As the last gear in a crawling toy, this idler passes the drive from a pinion to an oval rack. Its axis is a fixed 2 mm steel rod; axial positions run from the body's middle plane. The rack has 0.7 module, 20° teeth from −5.5 to +5 mm, thinning 0.6° a side toward +5. Its pitch line is 5.35 mm from the rod, on straights and round ends of 15.4 mm pitch radius. The driving pinion has 15 teeth with a profile shift of 0.35, stands 10.8 mm from the rod and also thins toward the positive side. Thrust faces lie at −3.9 and +3.9 mm. The driver and this gear turn at the same speed, 32 rpm. The rack force is 5 N in use and 25 to 30 N when a child stalls it. It runs dry; 50,000 a year.

Equal speeds mean 15 teeth here as well, with the same 0.35 shift, which also thickens their roots. Both neighbours are drafted, and a straight gear would touch them only at one end. So I use the mould's own 0.6° draft and point it the other way, full at +3.7 mm and thinner at −3.7, and the flanks bear across the face.

The gear is 7.4 mm wide in the 7.8 mm between the thrust faces. It is moulded ABS: at this module I estimate about 31 MPa with a whole stall on one tooth tip, against a yield near 42. That is still to be tested, and so is wear.

A solid hub would sink and pull the teeth out of round. Four pockets, 5.4 mm deep from the thin end, leave spokes 1 mm wide and about 1 mm under the tooth roots. The bore is 2.15 mm. The gate sits behind a spoke in a dimple 0.4 mm deep, so its stub can't rub on the thrust face.

CAD program (CadQuery, mm):

```python
"""Rack pinion. Its teeth are drafted against the rack's and the output pinion's, so that they bear over the whole face."""

import math
import cadquery as cq

DRAFT, FINE_DRAFT = 1.0, 0.6
LEAD = 0.3                      # lead-in chamfer
ROD_D = 2
PRESSURE_ANGLE = 20
RACK_MODULE = 0.7
BACKLASH = 0.12
GEAR_PLAY = 0.15
PINION_TEETH = 15
PINION_SHIFT = 0.35
PINION_HALF = 3.7
DIMPLE_D = 2.2
DIMPLE_H = 0.4
PINION_GATE = (2.8, 0)


def polar(origin, radius, angle):
    """The point at a radius and angle from origin."""
    return origin[0] + radius * math.cos(math.radians(angle)), origin[1] + radius * math.sin(math.radians(angle))


def taper(length, angle=FINE_DRAFT):
    """What draft takes off a diameter over a length."""
    return 2 * abs(length) * math.tan(math.radians(angle))


def gear_outline(module, count, shift, thin, z=0, inset=0, addendum=1):
    """Involute teeth with round roots, one on +X; thin is this gear's share of the backlash."""
    angle = math.radians(PRESSURE_ANGLE)
    pitch = module * count / 2
    base, tip = pitch * math.cos(angle), pitch + module * (addendum + shift) - inset
    root, bottom = (pitch - module * (dedendum - shift) - inset for dedendum in (1.1, 1.35))

    def half_tooth(r):
        roll = math.acos(min(base / r, 1))
        at_pitch = (math.pi / 2 + 2 * shift * math.tan(angle)) / count - (thin / 2 + inset) / pitch
        return math.degrees(at_pitch + math.tan(angle) - angle - math.tan(roll) + roll)

    start = base if base > root + 0.1 else root
    flank = (start, 0.6 * start + 0.4 * tip, tip)
    teeth = cq.Workplane("XY", origin=(0, 0, z)).moveTo(*polar((0, 0), root, -half_tooth(root)))
    for k in range(count):
        rise, fall = ([polar((0, 0), r, k * 360 / count + way * half_tooth(r)) for r in flank] for way in (-1, 1))
        feet = [polar((0, 0), root, (k + n) * 360 / count + way * half_tooth(root)) for n, way in ((0, 1), (1, -1))]
        if start > root:
            teeth = teeth.lineTo(*rise[0])
        teeth = teeth.threePointArc(rise[1], rise[2]).lineTo(*fall[2]).threePointArc(fall[1], fall[0])
        if start > root:
            teeth = teeth.lineTo(*feet[0])
        teeth = teeth.threePointArc(polar((0, 0), bottom, (k + 0.5) * 360 / count), feet[1])
    return teeth.close().val()


def coarse_teeth(z0, z1):
    """The teeth of the rack's module, with draft from z0 to z1."""
    lean = taper(z1 - z0) / 2
    return [gear_outline(RACK_MODULE, PINION_TEETH, PINION_SHIFT, BACKLASH / 2, z, inset) for z, inset in ((z0, 0), (z1, lean))]


def drafted_pockets(z0, z1):
    """A ring of four pockets between crossed ribs, the sides leaning in toward z1."""
    lean = taper(z1 - z0, DRAFT) / 2
    ring = (
        cq.Workplane("XZ")
        .polyline([(2.05, z0), (3.45, z0), (3.45 - lean, z1), (2.05 + lean, z1)])
        .close()
        .revolve(360, (0, 0, 0), (0, 1, 0))
    )
    rib = (
        cq.Workplane("XZ")
        .polyline([(-0.5, z0), (0.5, z0), (0.5 + lean, z1), (-0.5 - lean, z1)])
        .close()
        .extrude(4, both=True)
    )
    return ring.cut(rib).cut(rib.rotate((0, 0, 0), (0, 0, 1), 90))


sections = coarse_teeth(PINION_HALF, -PINION_HALF)
pinion = cq.Workplane(obj=cq.Solid.makeLoft(sections, True))

# bore, with a lead-in at the top
bore_r = (ROD_D + GEAR_PLAY) / 2
bore = (
    cq.Workplane("XZ")
    .polyline([
        (0, -PINION_HALF),
        (bore_r, -PINION_HALF),
        (bore_r, PINION_HALF - LEAD),
        (bore_r + LEAD / 2, PINION_HALF),
        (0, PINION_HALF),
    ])
    .close()
    .revolve(360, (0, 0, 0), (0, 1, 0))
)

# sinks the gate below the top face
dimple = cq.Solid.makeCone(
    DIMPLE_D / 2,
    (DIMPLE_D - taper(DIMPLE_H, 20)) / 2,
    DIMPLE_H,
    cq.Vector(*PINION_GATE, PINION_HALF),
    cq.Vector(0, 0, -1),
)

result = (
    pinion
    .cut(bore)
    .cut(drafted_pockets(-PINION_HALF, 5.4 - PINION_HALF))
    .cut(cq.Workplane(obj=dimple))
)
```
